On the side of a plug-in switch box that hangs indoors on a busway duct, this part carries the M6 screw and dog that grip the duct's 3 mm flange. From the screw's axis and the flange's front face, the box's flat steel wall is 17.5 mm inboard, the screw's head seats 70 mm in front, and the dog's heel presses 14 mm outboard on a face 0.5 mm in front; a loose 10 mm tube round the screw, cut to suit, can pass on the head's force. The dog is 20 mm wide and 6 thick, reaches 27 mm inboard and 21.5 outboard, and must stop at both ends of a quarter turn anywhere between 2.5 and 16.5 mm behind the front face; the screw pulls 1,670 N, there are 57 mm outside the wall, and 3,000 are needed a year.

The screw's head and the dog's heel need two faces far apart, both tied to one wall. A single 3 mm strip, laser-cut and bent to a C, gives an ear, a web to spot-weld to the wall, and a foot.

The tube stands in the 63.5 mm between ear and foot. Without it the web would bend at 1,670 N x 16 mm / 60 mm³ = 445 MPa and yield.

The heel takes 1,670 x 27 / 41 = 1,100 N. At the screw hole the foot is 33.4 mm wide net, so it sees 1,100 x 14 / 50 mm³ = 308 MPa. That calls for S355, bent at 4.5 mm inside radius.

One tab stops the dog both ways: its edge when the dog lies across the flange, its face when the dog lies along it. It hangs 17.5 mm below the foot, so the dog cannot pass under it when run down.

CAD program (OpenSCAD, mm):

```openscad
// Clamp bracket. The ear lies on top, about the screw; a sleeve stands between ear and foot.
// The origin is on the screw's axis at the ear's underside, 67 mm in front of the flange's front face; x points to the box's wall, z to the front.

$fn = 96;
eps = 0.01;

COVER_W = 190;
SHEET = 1.5;
PLATE = 3;
BACK = 39.5;  // height, in the whole product, of the box's back and the flange's front face
LEAF = 1;  // gap between cover and box at each side
BOX_W = COVER_W - 2 * (SHEET + LEAF);
FLANGE_T = 3;
CLAMP = [-110, -36];
CLAMP_Z = BACK + 70;
CLAMP_W = 40;
CLAMP_TIP = 27.5;
CLAMP_EAR = 9.5;
CLAMP_R = 4.5;
CLAMP_ROOT = -CLAMP.x - BOX_W / 2 - PLATE - CLAMP_R;  // from the bends to the screw
DOG_T = 6;
DOG_W = 20;
DOG_HEEL = 21.5;
HEEL_H = 3;
NIP = 0.5;
DOG_Z = BACK - FLANGE_T + NIP - DOG_T;
FOOT_Z = DOG_Z + DOG_T + HEEL_H;
STOP_TAB = [10, 13];
SLEEVE = [10, 1.5, CLAMP_Z - FOOT_Z - 2 * PLATE];  // across, wall, length
M6 = 6.6;

tab = STOP_TAB[0];
drop = STOP_TAB[1];
tab_y = CLAMP_ROOT + DOG_W / 2 + 0.3 - CLAMP_R;  // from the foot's bend to the tab's
heel_w = CLAMP_W - tab - PLATE;

function arc(centre, r, from, to, n = $fn / 4) =
    [for (i = [0:n]) let (a = from + (to - from) * i / n) centre + r * [cos(a), sin(a)]];

// Extrudes a side view, drawn in x and z, to a width about y = 0.
module strip(width) {
    rotate([90, 0, 0])
        linear_extrude(width, center = true)
            children();
}

// A flange towards -x with round outer corners.
module tongue(width, length, r) {
    hull() {
        translate([-r, -width / 2])
            square([r, width]);
        for (y = [-1, 1])
            translate([r - length, y * (width / 2 - r)])
                circle(r);
    }
}

module ear() {
    half = [[CLAMP_ROOT, CLAMP_W / 2], [0, CLAMP_W / 2], [-CLAMP_EAR, CLAMP_TIP / 2]];
    linear_extrude(PLATE)
        difference() {
            polygon(concat(half, [for (i = [2:-1:0]) [half[i].x, -half[i].y]]));
            circle(M6 / 2);
        }
}

// The web with the bends to ear and foot.
module web() {
    top = [CLAMP_ROOT, -CLAMP_R];
    bottom = [CLAMP_ROOT, CLAMP_R - SLEEVE[2]];
    end = CLAMP_ROOT - eps;
    strip(CLAMP_W)
        polygon(concat(
            [[end, PLATE]],
            arc(top, CLAMP_R + PLATE, 90, 0),
            arc(bottom, CLAMP_R + PLATE, 0, -90),
            [[end, -SLEEVE[2] - PLATE], [end, -SLEEVE[2]]],
            arc(bottom, CLAMP_R, -90, 0),
            arc(top, CLAMP_R, 0, 90),
            [[end, 0]]
        ));
}

// The dog's heel bears on the foot, and its tab stops the dog across the flange or along it.
module clamp_foot() {
    edge = CLAMP_ROOT - tab_y;
    translate([0, 0, -SLEEVE[2] - PLATE])
        linear_extrude(PLATE)
            difference() {
                union() {
                    translate([edge, -CLAMP_W / 2])
                        square([tab_y, CLAMP_W]);
                    translate([CLAMP_ROOT, (heel_w - CLAMP_W) / 2])
                        tongue(heel_w, CLAMP_ROOT + DOG_HEEL, 5);
                }
                translate([edge, (CLAMP_W - tab) / 2 - (tab + PLATE) / 2])
                    circle(PLATE / 2);
                circle(M6 / 2);
            }

    centre = [edge, -SLEEVE[2] - PLATE - CLAMP_R];
    translate([0, (CLAMP_W - tab) / 2, 0])
        strip(tab)
            polygon(concat(
                [[edge + eps, -SLEEVE[2]]],
                arc(centre, CLAMP_R + PLATE, 90, 180),
                [centre - [CLAMP_R + PLATE, drop], centre - [CLAMP_R, drop]],
                arc(centre, CLAMP_R, 180, 90),
                [[edge + eps, -SLEEVE[2] - PLATE]]
            ));
}

union() {
    ear();
    web();
    clamp_foot();
}
```
